Seventy-two of these sheets, stacked 36 mm high, close the magnetic circuit round the teeth of a servo motor's stator. All sizes are from the motor's axis.

- Outside: an aluminium frame bored to 163.8 mm is shrunk on, with 0.2 mm of interference on the diameter. This fit alone takes the motor's 28.6 N m.
- Inside: twelve teeth, 14 mm wide, one every 30 degrees, are pressed in along the axis. Their square shoulders stand at 73.02 mm. From there a dovetail widens from 7.04 mm to 8.64 mm across at 75.02 mm. The press should be 0.04 mm on the diameter.
- Flux alternates at up to 250 Hz.
- The stack must be handled as one piece before the frame goes on.
- 864,000 sheets a year.

At 250 Hz solid steel would heat up, so the ring is stamped from 0.5 mm electrical steel, M400-50A. It is a closed ring of 164 mm, which gives the frame an unbroken edge to grip.

Inside are twelve flats at 73 mm, each with a dovetail slot 7 mm wide at its neck and 8.6 mm at its floor, 75 mm out. The teeth's shoulders and ends reach 0.02 mm farther out than the flats and the slots' floors, which makes the press; square to the dovetails' sloping flanks it is 0.011 mm. Each tooth's flux splits two ways, so the ring needs about half a tooth's width, 7 mm. Behind the slots 6.9 mm remain, and 6.6 mm at the corners between the flats, so the flux is densest there.

Twelve half-sheared pegs of 3 mm, 0.25 mm high, lock each sheet into the next as the die stacks them. They lie 7.5 degrees off the teeth, clear of the slots, where the ring is wider. The corners between flats have a 6 mm radius.

The model, in build123d:

```python
"""Yoke lamination."""

import math
from build123d import *

DRAFT = 1
SHEET = 0.5
TEETH = 12
STATOR_R = 82
PEG, PEG_HEIGHT = 3, 0.25  # half-sheared pegs lock each sheet into the next, so that the packs leave the die whole
YOKE_PEG_R = 78
YOKE_FACE = 73
YOKE_FILLET = 6
DOVETAIL_NECK, DOVETAIL_HALF, DOVETAIL_END = 3.5, 4.3, 75


def polar(r, angle):
    return r * math.cos(math.radians(angle)), r * math.sin(math.radians(angle))


def slope(length, draft=DRAFT):
    return abs(length) * math.tan(math.radians(draft))


YOKE_PEGS = [polar(YOKE_PEG_R, 360 / TEETH * (k + 1 / 4)) for k in range(TEETH)]
ON = (Align.CENTER, Align.CENTER, Align.MIN)


def outline(*corners, plane=Plane.XY):
    """A polygon; a corner's third number is its radius."""
    with BuildSketch() as flat:
        Polygon(*[c[:2] for c in corners], align=None)
        for radius in sorted({c[2] for c in corners if len(c) == 3}):
            spots = [c[:2] for c in corners if c[2:] == (radius,)]
            fillet([v for v in flat.vertices() if any(math.dist((v.X, v.Y), spot) < 1e-4 for spot in spots)], radius)
    return plane * flat.sketch


def interlocked(flat, pegs):
    """A sheet with its pegs on top and their pits below."""
    with BuildPart() as sheet:
        extrude(flat, amount=SHEET)
        with Locations(*pegs):
            Cylinder(PEG / 2, SHEET + PEG_HEIGHT, align=ON)
            Cylinder(PEG / 2, PEG_HEIGHT, align=ON, mode=Mode.SUBTRACT)
    return sheet.part


def dovetail(press=0):
    """One flank of a tooth's end along +x, from its shoulder outward."""
    return [(YOKE_FACE + press, DOVETAIL_NECK + press, 0.5), (DOVETAIL_END + press, DOVETAIL_HALF + press, 0.5)]


def both_flanks(flank):
    return [*[(c[0], -c[1], *c[2:]) for c in flank], *flank[::-1]]


def yoke_outline(dovetails=True):
    """A closed ring, with a flat and a dovetail slot for each tooth."""
    side = [(YOKE_FACE, -slope(YOKE_FACE, 180 / TEETH), YOKE_FILLET), *(both_flanks(dovetail()) if dovetails else [])]
    with BuildSketch() as flat:
        Circle(STATOR_R)
        add(outline(*[(*polar(math.hypot(x, y), math.degrees(math.atan2(y, x)) + 360 / TEETH * k), r) for k in range(TEETH) for x, y, r in side]), mode=Mode.SUBTRACT)
    return flat.sketch


with BuildPart() as lamination:
    add(interlocked(yoke_outline(), YOKE_PEGS))

result = lamination.part
```
